An air cylinder raises a robot's arm by pushing on a cross member with up to 831 N. At the member's middle, the cylinder's eye swings through nearly 120° on a sintered bronze bush, 20 mm in bore and 25 mm long. Loose tubes of 21 mm bore keep the eye central.

The arm's two rails lie 114 mm to either side of the middle. Under each is a saddle, 44 mm wide, with a round seat for 20 mm. An M6 U-bolt goes round each rail, with its legs 31 mm apart along the member; these must also stop the member from turning. The robot works indoors, and the team builds one a year.

One round bar can be both beam and bearing journal. C45 steel gives the bronze bush a hard, smooth surface to swing on, which plain aluminium would not.

The bar is ground to 19.96 mm, which leaves 0.04 mm in the bush. The bush pressure is 831 / (20 × 25) = 1.7 MPa. Bending peaks in the middle: 415 N × 114 mm = 47 N m, or 61 MPa.

Four 6.6 mm cross holes, 98.5 and 129.5 mm from the middle, take the U-bolts' legs. Passing the legs through the bar keeps it from turning with the eye. The holes lie next to the supports, where little bending is left.

The bar is 330 mm long, with 1 mm chamfers that lead it into the bush. Bright bar is faced and drilled first and ground last, so no burr is left on the journal.

CAD program (build123d, mm):

```python
"""Lift bar."""

from build123d import *

M6_HOLE = 6.6
RUNNING_FIT = 0.04
TUBE_D = 25
TUBE_Y = 114
LIFT_BAR_D = 20
LIFT_BAR_Y = 165
U_BOLT_SPAN = TUBE_D + 6
SIDES = (-1, 1)
UP = (Align.CENTER, Align.CENTER, Align.MIN)
X = Vector(1, 0, 0)


def drill(d, depth, way, *points):
    """Holes of that depth, which start at the points and run along way."""
    with Locations(*[Plane(Vector(p), z_dir=way) for p in points]):
        tool = Cylinder(d / 2, depth, align=UP, mode=Mode.PRIVATE)
    return tool


U_BOLT_LEGS_Y = [s * TUBE_Y + t * U_BOLT_SPAN / 2 for s in SIDES for t in SIDES]

with BuildPart() as bar:
    Cylinder((LIFT_BAR_D - RUNNING_FIT) / 2, 2 * LIFT_BAR_Y)
    chamfer(bar.edges().filter_by(GeomType.CIRCLE), 1)
    add(drill(M6_HOLE, LIFT_BAR_D, X, *[(-LIFT_BAR_D / 2, 0, y) for y in U_BOLT_LEGS_Y]), mode=Mode.SUBTRACT)

result = bar.part
```
